A drone's 13.5 kg battery, 230 mm wide, 161 mm front to back and 230 mm high, drops in from above, and this part must hold it on all four sides through 3 g jolts. It hangs on the front face of a cross beam 60 mm high, by four M5 threads at ±103 mm across and ±10.5 mm from the beam's middle; the pack's rear face stands 4 mm ahead of that face and its underside 124 mm below the middle. On each side the pack has a sprung catch, 28 mm wide, 16 mm high and standing out 3 mm, whose upper edge is 102 mm above the underside and whose middle is 57 mm ahead of the rear face. Slide pads 1.2 mm thick go between pack and part. For the heads of the M5 screws, the pack's rear face has two grooves at ±103 mm, 12 mm wide and 5 mm deep, from its underside up to 146 mm. The pack's foot tapers in by 6 mm on all four sides over its lowest 16 mm. It works outdoors, in dust and spray; 2,000 a year.

A floor, two cheeks and their flanges unfold into one blank, so this is 3 mm 5052-H32 sheet, laser cut, bent and anodised. The small flanges are bent first, then the cheeks.

The cheeks stand 232 mm apart. That leaves 1 mm on each side of the pack, which the 1.2 mm pads fill under slight squeeze. A lip on each cheek reaches 16 mm across the front of the pack, and a flange at the back lies on the beam. At 3 g the pack weighs 400 N, 84.5 mm ahead of the beam: 34 N m, or about 460 N in each upper screw, which an M5 carries easily.

The cheeks rise 146 mm above the floor, past the catches. Each catch snaps into a window 32 mm wide, whose upper edge lies 0.8 mm above it. The tops flare outward by 30° over 14 mm, so that a heavy pack finds its way in. Floor and cheeks have large openings where little load runs.

CAD program (CadQuery, mm):

```python
"""Battery cradle. Its origin is on the floor's underside, below the pack's middle: z up, y toward the cross beam, whose front face is at y = 84.5 and whose middle is at z = 127.

STATION and the places of battery, catch and top are given in the aircraft's frame; CRADLE is the origin's place there."""

import math
import cadquery as cq

FRONT, REAR = -1, 1
SIDES = (1, -1)
STATION = {FRONT: (-378, 382), REAR: (338, 582)}
CROSS_W = 44


def sin(degrees):
    return math.sin(math.radians(degrees))


def cos(degrees):
    return math.cos(math.radians(degrees))


RIVET_Z = 10.5  # the M5 threads lie so far above and below the cross beam's middle
CRADLE_SCREW_X, CRADLE_SCREW_Z = 103, (-RIVET_Z, RIVET_Z)

CRADLE_FLARE = (30, 14)
BATTERY_HALF, BATTERY_Y, BATTERY_Z, BATTERY_PLAY = 115, (151, 312), (458, 688), 1
CRADLE_T = 3
CRADLE_TOP = 604
CATCH_Z = 560
CATCH_Y = 255
CRADLE = (0, (BATTERY_Y[0] + BATTERY_Y[1]) / 2, BATTERY_Z[0] - CRADLE_T)


def upright_flange(x, y, z, side, length, height, t, radius=6):
    """A bend from a cheek's upright edge, and the flat that runs inward from it; bends have an inner radius of one thickness."""
    return (
        cq.Workplane("XY", origin=(x, y, z))
        .moveTo(2 * t, 0)
        .threePointArc((2 * t * cos(45), side * 2 * t * sin(45)), (0, side * 2 * t))
        .lineTo(-length, side * 2 * t)
        .lineTo(-length, side * t)
        .lineTo(0, side * t)
        .threePointArc((t * cos(45), side * t * sin(45)), (t, 0))
        .close()
        .extrude(height)
        .edges("|Y")
        .fillet(radius)
    )


def battery_cradle():
    """A floor with two cheeks; each cheek has a flange on the cross beam, a lip in front of the battery, a flared top and a window for its catch."""
    t, (_, middle, floor) = CRADLE_T, CRADLE
    wall, low = BATTERY_HALF + BATTERY_PLAY - t, floor + 2 * t
    back, front, top = STATION[REAR][0] - CROSS_W / 2 - 2 * t - middle, BATTERY_Y[0] - BATTERY_PLAY + t - middle, CRADLE_TOP - low
    half, catch, latch = min(back, -front) - 8, CATCH_Y - middle, CATCH_Z - low

    windows = (
        cq.Workplane("XY")
        .pushPoints([(s * 51, 0) for s in SIDES])
        .rect(78, 2 * (half - 22))
        .extrude(t)
        .edges("|Z")
        .fillet(14)
    )
    base = cq.Workplane("XY").rect(2 * wall, 2 * half).extrude(t).cut(windows)

    bend = (
        cq.Workplane("XZ", origin=(wall, 0, 2 * t))
        .moveTo(0, -2 * t)
        .threePointArc((2 * t * sin(45), -2 * t * cos(45)), (2 * t, 0))
        .lineTo(t, 0)
        .threePointArc((t * sin(45), -t * cos(45)), (0, -t))
        .close()
        .extrude(half, both=True)
    )

    inside = cq.Workplane("YZ", origin=(wall + t, 0, 2 * t))
    corners = [(front, 8), (-half, 0), (half, 0), (back, 8), (back, top), (catch - 40, top), (front, 76)]
    catch_window = inside.center(catch, latch - 8.6).rect(32, 18.8).extrude(t).edges("|X").fillet(2)
    opening = inside.center((front + back) / 2, 41).rect(back - front - 56, 42).extrude(t).edges("|X").fillet(10)
    cheek = (
        inside.polyline(corners)
        .close()
        .extrude(t)
        .edges(cq.selectors.NearestToPointSelector((wall + 1.5 * t, catch - 40, top + 2 * t)))
        .fillet(12)
        .cut(catch_window)
        .cut(opening)
    )

    lip = upright_flange(wall, front, 8 + 2 * t, -1, 14, 68, t)

    bolts = (
        cq.Workplane("XZ", origin=(0, back + 2 * t, STATION[REAR][1] - floor))
        .pushPoints([(CRADLE_SCREW_X, z) for z in CRADLE_SCREW_Z])
        .circle(5.5 / 2)
        .extrude(t)
    )
    beam_flange = upright_flange(wall, back, 8 + 2 * t, 1, 23, top - 8, t).cut(bolts)

    angle, length = CRADLE_FLARE
    wide = back - catch + 22
    along, up = length * sin(angle), length * cos(angle)
    flare = (
        cq.Workplane("XZ", origin=(wall + 3 * t, back - 6, top + 2 * t))
        .moveTo(-t, 0)
        .threePointArc((-t * cos(angle / 2), t * sin(angle / 2)), (-t * cos(angle), t * sin(angle)))
        .lineTo(-t * cos(angle) + along, t * sin(angle) + up)
        .lineTo(-2 * t * cos(angle) + along, 2 * t * sin(angle) + up)
        .lineTo(-2 * t * cos(angle), 2 * t * sin(angle))
        .threePointArc((-2 * t * cos(angle / 2), 2 * t * sin(angle / 2)), (-2 * t, 0))
        .close()
        .extrude(wide)
        .faces(">Z")
        .edges("#Y")
        .fillet(6)
    )

    side = cheek.union(bend).union(lip).union(beam_flange).union(flare)
    return base.union(side).union(side.mirror("YZ"))


result = battery_cradle()
```
